Two of these walls form the leading face of a subsoiler's hollow beam. They meet on the centreline, each swept back 13.5°. Top and bottom decks, 12 mm thick with outer faces 100 mm apart, butt against the wall's rear face. Measured along the wall from the apex, two hitch plates are welded to its front face between 386 and 486 mm, and an end plate closes the wing at 900 mm, 8.5° off square. A lower link pulls these plates forward with up to 80 kN, 76 mm below the beam's underside, when a shank hits a stone. We build 600 walls a year, for outdoor use.

The hitch pull enters through this wall's face and must reach the decks behind it. I use 100 × 15 mm S355 flat bar, sawn to 902 mm with a 13.5° mitre at the apex and an 8.5° one at the end plate, so all cuts are straight.

The lower deck seam is the critical one. It takes half the pull plus the tilting couple: 40 + 80 × 126/88 = 155 kN. If only the 100 mm across the hitch plates works, a seam 10 mm deep sees about 155 MPa. Both long edges of the rear face therefore have a 10 mm bevel at 45°, which leaves 5 mm of the bar's edge standing. The wall is welded in a jig and painted with the frame.

The part in CadQuery (millimetres):

```python
"""Front wall."""

import math
import cadquery as cq

SWEEP = 13.5
WING_L = 900
BOX_H = 100
END_MITRE = 8.5
FRONT_T = 15
FRONT_BEVEL = 10


def cos(angle):
    return math.cos(math.radians(angle))


def tan(angle):
    return math.tan(math.radians(angle))


def wing_strip(front, rear, start=0, end=None):
    """Corners of a strip along a wing, from start to end, or to the end plate. x runs along the wing; start and end are measured square to the machine's centreline."""
    inner = [(start / cos(SWEEP) + w * tan(SWEEP), w) for w in (front, rear)]
    outer = [(end / cos(SWEEP) + w * tan(SWEEP) if end else WING_L + w * tan(END_MITRE), w) for w in (front, rear)]
    return [inner[0], *outer, inner[1]]


FRONT_WALL = wing_strip(0, FRONT_T)

result = (
    cq.Workplane("XY")
    .polyline(FRONT_WALL)
    .close()
    .extrude(BOX_H / 2, both=True)
    .edges("|X and >Y")
    .chamfer(FRONT_BEVEL)
)
```
